- Plugs a drone's tail into one of its two booms, so that the tail comes off for transport.
- Datum: the mouth of the boom's socket.
- Forward: a 32 mm bore, 50 mm deep, with a 1 mm chamfer at its mouth; the socket is 36 mm outside there. One M4 screw enters through its wall from below, 37 mm inside the mouth.
- Aft: the tail tube, 32 mm outside and 30 mm inside, starts 2 mm behind the mouth. It is bonded on for good and secured by one M3 screw, also from below, 16 mm from its end.
- A round cable plug, 14 mm across and 6 mm long, is bonded into the front end and mates as the tail slides in. Its 4 mm cable runs aft.
- Air load: about 30 N, acting 244 mm behind the mouth.
- The tail must not rock; it is fitted and removed often, outdoors.
- 300 a year.

Strength is no problem: 30 N × 244 mm on the thinner end, 29.9 outside and 23 inside, is about 4 MPa. Fit settles the sizes, so the part is turned from 6061 bar, from both ends, and cross-tapped.

The front body is 31.94 mm across and 48 mm long. Its 0.06 mm of play over that length lets the tail rock by only 0.07° each way. A 36 mm collar, 2 mm wide, stands between socket and tail tube. It gives the tube a shoulder, and it bears on the socket's end and so stops the tail in its place. A 34 mm collar would not: the chamfer of the socket's mouth is 34 mm across too, so the collar, with its own edge broken by 0.5 mm, would sink 0.5 mm into it, and the M4 screw, with 0.25 mm to spare in its 4.5 mm hole, would miss its thread. Behind the collar a 29.9 mm stub, 28 mm long, enters the tube with room for glue.

The bore is 23 mm. The cable passes freely, and 4.5 mm of wall is left for the M4 thread and 3.4 mm for the M3. Only the first 6 mm narrow to 14.1 mm, to seat the plug.

Black anodising protects the sliding surface.

The model, in build123d:

```python
"""Tail spigot. z points aft from the end of the boom's shell, which lies 68 ahead of the socket's mouth; y points down."""

from build123d import *

BOOM_WALL = 0.95
BOND = 0.18  # glue line
BOOM_ROWS = [(-506, 0, 0, 0, 2.2), (-506, 14, 5, 12, 2.2), (-490, 33, 9, 25, 2.6), (-458, 38, 13, 27, 3), (-415, 35, 18, 27, 3), (-375, 21, 19, 25, 3),
             (-325, 20, 20, 24, 3), (-250, 20, 20, 24, 3), (-100, 20, 20, 24, 3), (100, 20, 20, 24, 3), (250, 20, 20, 24, 3), (325, 20, 20, 24, 3),
             (380, 23, 20, 25, 3), (420, 38, 19, 27, 3), (460, 41, 19, 27, 3), (492, 35, 19, 26, 2.8), (510, 19, 18, 19, 2.2), (535, 17.5, 17.5, 17.5, 2),
             (572, 17.5, 17.5, 17.5, 2), (612, 17.5, 17.5, 17.5, 2)]
COUPLING = [(2 * (BOOM_ROWS[-1][1] - BOOM_WALL - 0.3), -16), (38, BOND), (42, 16), (39, 40), (36, 50)]  # diameter, and where it starts, from the end of the boom's shell
COUPLING_END = 68
COUPLING_BORE = 32
PLUG_D = 14
COUPLING_SCREW = 31
SPIGOT_START, SPIGOT_END, SPIGOT_SCREW, SPIGOT_BORE, PLUG_LENGTH = 20, 98, 86, 23, 6
TAIL_TUBE_D = 32
TAIL_TUBE_WALL = 1


def rod(d, start, end):
    way = Vector(end) - Vector(start)
    return Solid.make_cylinder(d / 2, way.length, Plane(start, z_dir=way))


def turned(profile):
    """A round piece from its half section, (diameter, z)."""
    with BuildPart() as part:
        with BuildSketch(Plane.XZ):
            with BuildLine():
                Polyline([(d / 2, z) for d, z in profile], close=True)
            make_face()
        revolve(axis=Axis.Z)
    return part.part


def stepped(steps, end, chamfer=0.6):
    """The outside of a turned piece from (diameter, start) pairs, with its corners broken."""
    profile = []
    for k, (d, start) in enumerate(steps):
        stop = steps[k + 1][1] if k + 1 < len(steps) else end
        profile += [(d - 2 * chamfer, start), (d, start + chamfer)] if k == 0 or d > steps[k - 1][0] else [(d, start)]
        profile += [(d, stop - chamfer), (d - 2 * chamfer, stop)] if k + 1 == len(steps) or d > steps[k + 1][0] else [(d, stop)]
    return profile


SPIGOT_OUTSIDE = stepped([(COUPLING_BORE - 0.06, SPIGOT_START), (COUPLING[-1][0], COUPLING_END), (TAIL_TUBE_D - 2 * TAIL_TUBE_WALL - 0.1, COUPLING_END + 2)], SPIGOT_END, 0.5)  # the collar is as wide as the socket, and bears on its end

with BuildPart() as spigot:
    add(turned([*SPIGOT_OUTSIDE, (SPIGOT_BORE, SPIGOT_END), (SPIGOT_BORE, SPIGOT_START + PLUG_LENGTH), (PLUG_D + 0.1, SPIGOT_START + PLUG_LENGTH), (PLUG_D + 0.1, SPIGOT_START)]))
    for d, z in ((4, COUPLING_SCREW), (3, SPIGOT_SCREW)):
        add(rod(d, (0, 0, z), (0, 30, z)), mode=Mode.SUBTRACT)

result = spigot.part
```
